- Fixed pivot for a swinging lift crank, standing out from a mower's side rail.
- Datum: the rail's inner face; the crank is on the inboard side.
- The rail is 30 mm wide and has a steel sleeve of 12.2 bore right through it, which can take full clamping force.
- The crank has a bronze bush of 18 bore, 30 long, whose near end is 3 inboard of the datum.
- The crank must swing freely, with about 0.5 of end play each side.
- Worst load: 1.6 kN across the axis, 18 inboard of the datum.
- Must come out with ordinary spanners, outdoors, after years of wet.
- 1,200 a year.

The pin must be clamped hard to the rail while the crank stays loose on it. A shoulder separates the two. The journal is 17.94 mm in diameter and 31 long, 1 mm longer than the bush. The nut pulls its shoulder against a 2.5 mm washer on the rail and never pinches the crank.

Beyond the shoulder a 12 mm shank, 50 long, passes washer and sleeve and takes an M12 lock nut with about 3 mm to spare. At the rail the load bends it with 1.6 kN × 18 mm = 29 N m. If the clamped shoulder helped not at all, that would be 170 MPa on 12 mm, which C45 bears.

The head is 22 mm across flats and keeps the crank on. Turning from hexagon bar gives those flats without milling. Zinc plating keeps the thread and journal from rusting fast.

The part in build123d (millimetres):

```python
"""Pivot pin. Shoulder bolt from hexagon bar; z = 0 is its shoulder."""

from math import radians, tan
from build123d import *

STACK_GAP = 0.5
CRANK_HUB_LENGTH = 30
CRANK_JOURNAL = 18
PIVOT_HEAD = 22
PIVOT_HEAD_HEIGHT = 7
PIVOT_SHANK = 50


def outline(points, rounds=None, plane=Plane.XY):
    """A polygon; rounds gives a radius to corners by their index."""
    area = sum(a[0] * b[1] - a[1] * b[0] for a, b in zip(points, [*points[1:], points[0]]))
    with BuildSketch(plane) as sketch:
        Polygon(*(points if area > 0 else points[::-1]), align=None)
        for index, radius in (rounds or {}).items():
            fillet(sketch.vertices().sort_by_distance((*points[index], 0))[0], radius)
    return sketch.sketch


def half_section(points, rounds=None):
    """Radius and height, to be revolved about z."""
    return outline(points, rounds, Plane.XZ)


journal, under = (CRANK_JOURNAL - 0.06) / 2, -CRANK_HUB_LENGTH - 2 * STACK_GAP
top, flat, corner = under - PIVOT_HEAD_HEIGHT, PIVOT_HEAD / 2, PIVOT_HEAD * 0.6
with BuildPart() as pin:
    revolve(half_section([(0, top), (flat - 0.5, top), (corner, top + (corner - flat + 0.5) * tan(radians(30))), (corner, under), (journal, under), (journal, -0.5), (journal - 0.5, 0), (6, 0),
                          (6, PIVOT_SHANK - 1.2), (4.8, PIVOT_SHANK), (0, PIVOT_SHANK)]), Axis.Z)
    with BuildSketch():
        RegularPolygon(flat, 6, major_radius=False)
    extrude(amount=2 * PIVOT_SHANK, both=True, mode=Mode.INTERSECT)

result = pin.part
```
